The free edge of a shed's right door leaf needs an upright that stiffens it and carries a two-bolt lock. Datum: the leaf's free edge, front and mid-height.

- A ribbed skin 10.3 thick lies behind the front cover; rivets 40 in, at 0 and ±630.
- Top and bottom channels wrap its ends; their webs leave 1,348.8 between them. Rear rivets 18 in, ±654.
- Braces end on the inner side of the rear face: rivets 17 in, ±53.
- A lock plate sits on the rear face, 15.9 from the front; rivets 7 in, +322 and +346.
- Through the front, 47 in: spindle 10 mm at +334, key barrel 19 mm at +254, M4 bolts at +370 and +222. Guide rivets 40 in, at +600, +404, +184, -600.
- 6 mm rods run 32 in and must stay reachable from behind.
- A cover strip takes seven rivets along the edge, 7.4 from the front, at -632, -432, -232, -32, +168, +436 and +632.
- 300 N pull at the handle; rain. 20,000 a year.

Front and rear want different widths, so the section is a lopsided channel, rolled from 0.6 mm galvanised strip and painted.

The front flange is 60 mm wide. It has to back the key barrel, whose 19.5 mm hole reaches 56.8 in and leaves about 3 mm of metal. The rear flange is only 26 wide, which stops 3 mm short of the rods and leaves the lock open from behind, yet still gives the lock plate and the braces a seat. The web between them sets the depth of 15.9 and takes the cover strip.

The length is 1,347.6 mm, 0.6 short of the channel webs at each end.

Holes follow the rivets' order: 3.3 mm where the stile is the blind side (rear corners, cover strip, lock plate) and 4 mm where a rivet passes on to another piece. The spindle gets 12 mm, so that the lock's own plates guide it and not this thin flange.

CAD program (FreeCAD, mm):

```python
"""Lock stile."""

import FreeCAD as App
import Part
from FreeCAD import Vector

SKIN = 0.3
TRIM = 0.6  # thickness of the stile's strip
CLEAR = 5.5
RIVET_HOLE, RIVET_CLEAR = 3.3, 4  # for 3.2 blind rivets: at the blind end, and in the pieces above it
DOOR_H, DOOR_GAP = 1350, 3
SPACER = 15
DOOR_T = TRIM + SKIN + SPACER
OUTER_FLANGE = 60
STILE_FLANGE = 26
CORNER_RIVET, SKIN_RIVET = (18, 21), (40, 45)  # in from the sides, and from top and bottom
BRACE_START = (20, 53)
STRIP_RIVETS = (-632, -432, -232, -32, 168, 436, 632)
LOCK_X, LOCK_Z = 50, 334
SPINDLE = 10
ROD_Z = 7.4
COVER_RIVET = (40, 12)
KEY_Y = -80
BARREL = 19
LOCK_BOLTS_Y = (36, -112)
GUIDES_Y = (266, 70, -150, -934)
GUIDE_RIVET = 7
STILE_L = DOOR_H - 4 * TRIM
INNER_BEND = TRIM
OUTER_BEND = INNER_BEND + TRIM

SIDES = (-1, 1)
PUNCH = 2  # deep enough for one wall

# Places on the flanges are (x, z) from the stile's corner, and on the web (y, z)
lock_x = LOCK_X - DOOR_GAP
INNER_RIVETS = [(CORNER_RIVET[0], s * (DOOR_H / 2 - CORNER_RIVET[1])) for s in SIDES]
OUTER_RIVETS = [(SKIN_RIVET[0], s * (DOOR_H / 2 - SKIN_RIVET[1])) for s in SIDES]
STILE_RIVETS = [(SKIN_RIVET[0], 0)]
BRACE_RIVETS = [(BRACE_START[0] - DOOR_GAP, s * BRACE_START[1]) for s in SIDES]
MEETING_RIVETS = [(ROD_Z, z) for z in STRIP_RIVETS]
GUIDE_RIVETS = [(lock_x - GUIDE_RIVET, LOCK_Z + y) for y in GUIDES_Y]
COVER_RIVETS = [(lock_x - COVER_RIVET[0], LOCK_Z + s * COVER_RIVET[1]) for s in SIDES]
LOCK_BOLTS = [(lock_x, LOCK_Z + y) for y in LOCK_BOLTS_Y]


def inner_holes(points, diameter):
    return [Part.makeCylinder(diameter / 2, PUNCH, Vector(x, DOOR_T, z), Vector(0, -1, 0)) for x, z in points]


def outer_holes(points, diameter):
    return [Part.makeCylinder(diameter / 2, PUNCH, Vector(x, 0, z), Vector(0, 1, 0)) for x, z in points]


def web_holes(points, diameter):
    return [Part.makeCylinder(diameter / 2, PUNCH, Vector(0, y, z), Vector(1, 0, 0)) for y, z in points]


# The formed channel: round the outside, and back along the inside
bottom = -STILE_L / 2
up = Vector(0, 0, 1)
inner_bend = Vector(OUTER_BEND, DOOR_T - OUTER_BEND, bottom)
outer_bend = Vector(OUTER_BEND, OUTER_BEND, bottom)


def line(x1, y1, x2, y2):
    return Part.makeLine(Vector(x1, y1, bottom), Vector(x2, y2, bottom))


profile = Part.Wire([
    line(STILE_FLANGE, DOOR_T, OUTER_BEND, DOOR_T),
    Part.makeCircle(OUTER_BEND, inner_bend, up, 90, 180),
    line(0, DOOR_T - OUTER_BEND, 0, OUTER_BEND),
    Part.makeCircle(OUTER_BEND, outer_bend, up, 180, 270),
    line(OUTER_BEND, 0, OUTER_FLANGE, 0),
    line(OUTER_FLANGE, 0, OUTER_FLANGE, TRIM),
    line(OUTER_FLANGE, TRIM, OUTER_BEND, TRIM),
    Part.makeCircle(INNER_BEND, outer_bend, up, 180, 270),
    line(TRIM, OUTER_BEND, TRIM, DOOR_T - OUTER_BEND),
    Part.makeCircle(INNER_BEND, inner_bend, up, 90, 180),
    line(OUTER_BEND, DOOR_T - TRIM, STILE_FLANGE, DOOR_T - TRIM),
    line(STILE_FLANGE, DOOR_T - TRIM, STILE_FLANGE, DOOR_T),
])
stile = Part.Face(profile).extrude(Vector(0, 0, STILE_L))

# Rivet holes
holes = inner_holes(INNER_RIVETS + COVER_RIVETS, RIVET_HOLE)
holes += inner_holes(BRACE_RIVETS, RIVET_CLEAR)
holes += outer_holes(OUTER_RIVETS + STILE_RIVETS + GUIDE_RIVETS, RIVET_CLEAR)
holes += web_holes(MEETING_RIVETS, RIVET_HOLE)

# Lock holes: bolts, spindle and key barrel
holes += outer_holes(LOCK_BOLTS, CLEAR)
holes += outer_holes([(lock_x, LOCK_Z)], SPINDLE + 2)
holes += outer_holes([(lock_x, LOCK_Z + KEY_Y)], BARREL + 0.5)

result = stile.cut(holes)
Part.show(result)
```
